Job: to fix a pallet truck's sensor mast to the truck's top deck, so that a dealer can take it off.

Datum: the mast's axis.
- Mast: square steel tube, 50.8 mm with a 4 mm wall, standing upright.
- Deck: flat steel, 7.9 mm thick, with four M8 threads at 16 mm fore and aft and 48 mm to each side.
- Cables come up into the mast through a 40 x 42 mm opening in the deck.
- Load: a 200 N push in any direction, 1,060 mm above the deck.
- It must not bend for good, as the sensors' aim depends on it.
- 200 a year, indoors.

The push makes 200 × 1.06 = 212 N m at the deck. It is worst fore and aft, where the screws stand closest. Tipping on an edge 30 mm from the axis, the two far screws hold at 46 mm, so each pulls 2.3 kN.

Each screw is 22.6 mm out from the tube's side. That bends the plate by 52 N m over about 30 mm of its width. At 9.53 mm thick this gives some 115 MPa, so in S355 the mast comes back straight.

The plate is 60 x 128 mm, laser cut, and the tube is welded on round its outside. The screws at 48 mm leave 16 mm between their heads and the tube, for the weld and a key.

The opening repeats the deck's 40 x 42 mm, with 8 mm corners, so the cables meet no step on their way into the tube.

CAD program (build123d, mm):

```python
"""Mast foot."""

from functools import cache
from build123d import *

THICK = 9.53
CLEAR = {3: 3.4, 4: 4.5, 5: 5.5, 6: 6.6, 8: 9, 10: 11, 12: 13.5}  # clearance holes
MAST_X = 235
MAST_THROAT = (40, 42, 8)
MAST_SCREWS = [(MAST_X + x, y) for x in (-16, 16) for y in (-48, 48)]


def openings(d, *centres):
    with Locations(*centres):
        Circle(d / 2, mode=Mode.SUBTRACT)


def window(centre, w, h, r):
    with Locations(centre):
        RectangleRounded(w, h, r, mode=Mode.SUBTRACT)


@cache
def make_mast_foot():
    with BuildPart() as foot:
        with BuildSketch():
            RectangleRounded(60, 128, 8)
            window((0, 0), *MAST_THROAT)
            openings(CLEAR[8], *[(x - MAST_X, y) for x, y in MAST_SCREWS])
        extrude(amount=THICK)
    return foot.part


result = make_mast_foot()
```
